Inside the lid of our breaker, cables of 5 mm run from current transformers to the control box. They must not sag onto the moving main shaft or near live 12 kV parts, so four holders carry them along the roof.

Each holder hangs from the underside of the roof, which is 3 mm sheet of 304, and stands square to it. Three are on the flat part and one on a slope of 8°. The middle of the cable bundle lies 33 mm below the roof's underside, which takes it beneath two ribs 25 mm deep.

The cables pass through a bought rubber grommet. It snaps into a 16 mm hole in a 3 mm wall, and its flange is 21 mm across. Allow for a tug of 50 N along the cables while they are threaded. Dew can form in there. We need 6,000 a year.

The grommet sets most of this part. Its groove fits a 3 mm wall with a 16 mm hole, so the holder is a flat tab of 3 mm sheet with that hole 33 mm from its welded edge.

The tab is 24 mm wide, with a round end of 12 mm radius about the hole. That leaves 4 mm of metal round the grommet and supports its 21 mm flange all the way, with 1.5 mm to spare.

A tug along the cables bends the tab at the roof: 50 N × 33 mm / (24 × 3² / 6 mm³) = 46 MPa, low for 304. No fold or rib is needed. The straight foot, 24 x 3 mm, sits on the flat roof and on the slope alike, so one shape serves all four places.

I chose 304 because it welds to the roof and does not rust in dew. At 6,000 a year, small flat tabs are quickly laser-cut from sheet.

The part in CadQuery (millimetres):

```python
"""Lead holder. The origin is the middle of the grommet's hole; the edge welded to the roof lies at y = 33."""

import cadquery as cq

WALL = 3
LEAD_DROP = 33
GROMMET = (16, 21)


def make_lead_holder(drop=LEAD_DROP):  # keeps the transformers' cables off the main shaft and the live parts
    return (
        cq.Workplane("XY")
        .moveTo(-12, 0)
        .threePointArc((0, -12), (12, 0))
        .lineTo(12, drop)
        .lineTo(-12, drop)
        .close()
        .moveTo(0, 0)
        .circle(GROMMET[0] / 2)
        .extrude(WALL)
    )


result = make_lead_holder()
```
